On top of a cleaning robot's water tank sits a small console, and in front of it a lid hinges up. Both need one firm base. Datum: machine centre, y rearward, z from the tank's top.

- Tank: M5 threads at (±160, 204). It is a plastic moulding whose sizes scatter by 1 %. Under the console it is open, between x ±140 and from y 212 back; screws and cables reach the console from there.
- Console: stands on your part, up to 290 wide, from y 192 to 274, with M5 threads at (±86, 258). Cables come up into it at x 0 and ±116, y 232.
- Lid hinges: axis at y 181, 52 up. Each leaf is 50 wide, at x ±60, its rear face at y 186, with M5 threads at ±14 from its middle and 30 up.
- Beyond x ±146 a cover slopes down; stay below 35 there.

Someone may push the open lid backward with 50 N, 346 from the hinge axis. Splashes happen. 300 a year.

The console wants a flat base and the hinges an upright face, so I fold one angle from 3 mm S235: a base 344 wide, back to y 274, and a flange at y 186 that rises 42. The base ends flush with the console's rear edge: 4 shorter, it would leave the console's 3 mm rear wall hanging free behind it, with a 1 mm slit between.

The lid sets the thickness. At the hinge screws, 22 below the axis, the push gives 50 × 368 = 18.4 N m. Counting only the 50 mm behind each leaf, less its two 6 mm holes, 76 × 3²/6 = 114 mm³: 161 MPa, below the steel's 235.

Outside x ±120 the flange is cut down to 24, under the cover.

Over 320 mm, 1 % of scatter moves each tank thread by 1.6. The two holes there are slots across the machine, with 4 of play. The console's holes are plain 6 mm. Three 44 mm holes pass the cables. Zinc plating guards it from splashes.

The model, in FreeCAD:

```python
"""Console plate. Carries the console, and the lid's hinges on its flange; x runs to the rear, and z is measured from the floor, with the tank's top at RIM_Z."""

import math

import FreeCAD as App
import Part
from FreeCAD import Vector

RIM_Z = 1009
LID_BACK = 176
SLOT_PLAY = 4
CONSOLE_PLATE_SCREWS = ((-160, 204), (160, 204))
CONSOLE_SCREWS = ((-86, 258), (86, 258))
SWITCH_X = 116
HINGE_X = 60
HINGE_Y = LID_BACK + 5
HINGE_Z = 1061
HINGE_SCREWS = ((-14, -22), (14, -22))
PANEL_T = 3
SIDES = (-1, 1)
X = Vector(1, 0, 0)
Z = Vector(0, 0, 1)


def folded(path, thickness, width):
    """Sheet bent up along the middle line path (x, z), with an inside radius of one thickness; its width lies about y = 0."""
    (rear, _), (x, z), (_, top) = path
    y, half = -width / 2, thickness / 2
    inner, outer = thickness, 2 * thickness
    cx, cz = x - half + outer, z - half + outer  # centre of the bend
    c = math.cos(math.radians(45))
    a = Vector(rear, y, z - half)
    b = Vector(cx, y, z - half)
    d = Vector(x - half, y, cz)
    e = Vector(x - half, y, top)
    f = Vector(x + half, y, top)
    g = Vector(x + half, y, cz)
    h = Vector(cx, y, z + half)
    i = Vector(rear, y, z + half)
    profile = Part.Wire([
        Part.LineSegment(a, b).toShape(),
        Part.Arc(b, Vector(cx - outer * c, y, cz - outer * c), d).toShape(),
        Part.LineSegment(d, e).toShape(),
        Part.LineSegment(e, f).toShape(),
        Part.LineSegment(f, g).toShape(),
        Part.Arc(g, Vector(cx - inner * c, y, cz - inner * c), h).toShape(),
        Part.LineSegment(h, i).toShape(),
        Part.LineSegment(i, a).toShape(),
    ])
    return Part.Face(profile).extrude(Vector(0, width, 0))


def slot(x, y, z, play, radius, depth):
    """A slot along y, with its arcs' centres play apart."""
    half = play / 2
    a = Vector(x + radius, y - half, z)
    b = Vector(x + radius, y + half, z)
    c = Vector(x - radius, y + half, z)
    d = Vector(x - radius, y - half, z)
    wire = Part.Wire([
        Part.LineSegment(a, b).toShape(),
        Part.Arc(b, Vector(x, y + half + radius, z), c).toShape(),
        Part.LineSegment(c, d).toShape(),
        Part.Arc(d, Vector(x, y - half - radius, z), a).toShape(),
    ])
    return Part.Face(wire).extrude(Z * depth)


CONSOLE_PLATE_PATH = ((274, RIM_Z + PANEL_T / 2), (HINGE_Y + 6.5, RIM_Z + PANEL_T / 2), (HINGE_Y + 6.5, HINGE_Z - 10))  # from the console's rear edge

part = folded(CONSOLE_PLATE_PATH, PANEL_T, 344)
cuts = [Part.makeCylinder(3, 10, Vector(y, x, RIM_Z - 5)) for x, y in CONSOLE_SCREWS]
cuts += [slot(y, x, RIM_Z, SLOT_PLAY, 3, PANEL_T) for x, y in CONSOLE_PLATE_SCREWS]
cuts += [Part.makeBox(30, 80, 30, Vector(HINGE_Y - 15, s * 160 - 40, RIM_Z + 24)) for s in SIDES]
cuts += [Part.makeCylinder(22, 10, Vector(232, x, RIM_Z - 5)) for x in (-SWITCH_X, 0, SWITCH_X)]
cuts += [Part.makeCylinder(3, 10, Vector(HINGE_Y + 1, s * HINGE_X + u, HINGE_Z + v), X) for s in SIDES for u, v in HINGE_SCREWS]
for tool in cuts:
    part = part.cut(tool)

result = part.removeSplitter()
Part.show(result)
```
